This piece fastens a small cabinet's swivel caster into an M10 x 1.5 tapped socket, 25 mm deep, which starts 2 mm above the mounting face, and it holds the two fixed plates of the swivel head together. Below the mounting face, the upper plate offers a flat seat 16.2 mm across at 3.5 mm depth; both plates have hexagon holes 9.1 mm across flats, and the underside of the lower one lies at 6.5 mm, flat for 15.5 mm across. The lower plate is pulled down with up to 540 N and twisted with 4.1 Nm. The piece must be tightened from below by a ball-end hexagon key leaning 15 degrees, and must never let the plates loosen. It is used indoors with occasional splashes, and 500,000 are needed a year.

One piece has to be screw, clamp and key at once, so I cold head it from C10C steel, roll the thread and zinc plate it. The thread stands 20 mm above the mounting face. Its last 1.5 mm is a plain 9 mm shank, which sits within the 2 mm before the socket starts.

A 16 mm collar, 3.5 mm high, fills the upper plate's seat and ends level with the mounting face. Below it a hexagon of 9 mm across flats passes through both plates with 0.1 mm of play and takes the 4.1 Nm. The soft tail is then staked out to 12.5 mm, beyond the hexagon's 10.4 mm corners, which traps the plates without a nut.

The key socket is 6 mm across flats and about 6 mm deep. That leaves 1.5 mm of wall inside the hexagon, and a solid 2 mm of collar above the socket's floor.

The part in FreeCAD (millimetres):

```python
"""Stem."""

import math

import FreeCAD as App
import Part
from FreeCAD import Vector

THREAD_D, PITCH, STEM_L, SHANK_D, STEM_CHAMFER = 10, 1.5, 20, 9, 0.8
COLLAR_D, COLLAR_H, COLLAR_R = 16, 3.5, 0.5  # sunk in the upper plate's seat
KEY_AF = 9
TAIL_D = 12.5
TAIL_H = 1.6
TAIL_R = 1.2
SOCKET_AF, SOCKET_Z = 6, -2  # in the tail, for an ISO 2936 key of 6 mm: a ball end reaches it past the wheel and tightens the stem
CAP_T = 1.5
RACE_T = 1.5
RACE_Z = -COLLAR_H - CAP_T
STAKE_Z = RACE_Z - RACE_T
HEX = 1 / math.cos(math.pi / 6)  # across corners / across flats


def hex_prism(af, z, height):
    r = af * HEX / 2
    points = [Vector(r * math.cos(i * math.pi / 3), r * math.sin(i * math.pi / 3), z) for i in range(6)]
    return Part.Face(Part.makePolygon(points + points[:1])).extrude(Vector(0, 0, height))


major, shank, collar = THREAD_D / 2, SHANK_D / 2, COLLAR_D / 2
profile = [(0, STEM_L), (major - STEM_CHAMFER, STEM_L), (major, STEM_L - STEM_CHAMFER), (major, PITCH), (shank, PITCH),
           (shank, 0), (collar, 0), (collar, -COLLAR_H), (0, -COLLAR_H), (0, STEM_L)]
stem = Part.Face(Part.makePolygon([Vector(x, 0, z) for x, z in profile])).revolve(Vector(0, 0, 0), Vector(0, 0, 1), 360)
stem = stem.makeFillet(
    COLLAR_R,
    [e for e in stem.Edges if isinstance(e.Curve, Part.Circle) and e.CenterOfMass.z < PITCH / 2],
)

tail = Part.makeCylinder(TAIL_D / 2, TAIL_H, Vector(0, 0, STAKE_Z - TAIL_H))
tail = tail.makeFillet(TAIL_R, [min(tail.Edges, key=lambda e: e.CenterOfMass.z)])

key = hex_prism(KEY_AF, STAKE_Z, CAP_T + RACE_T)
socket = hex_prism(SOCKET_AF, SOCKET_Z, -STEM_L)

result = stem.fuse(key).fuse(tail).cut(socket).removeSplitter()
Part.show(result)
```
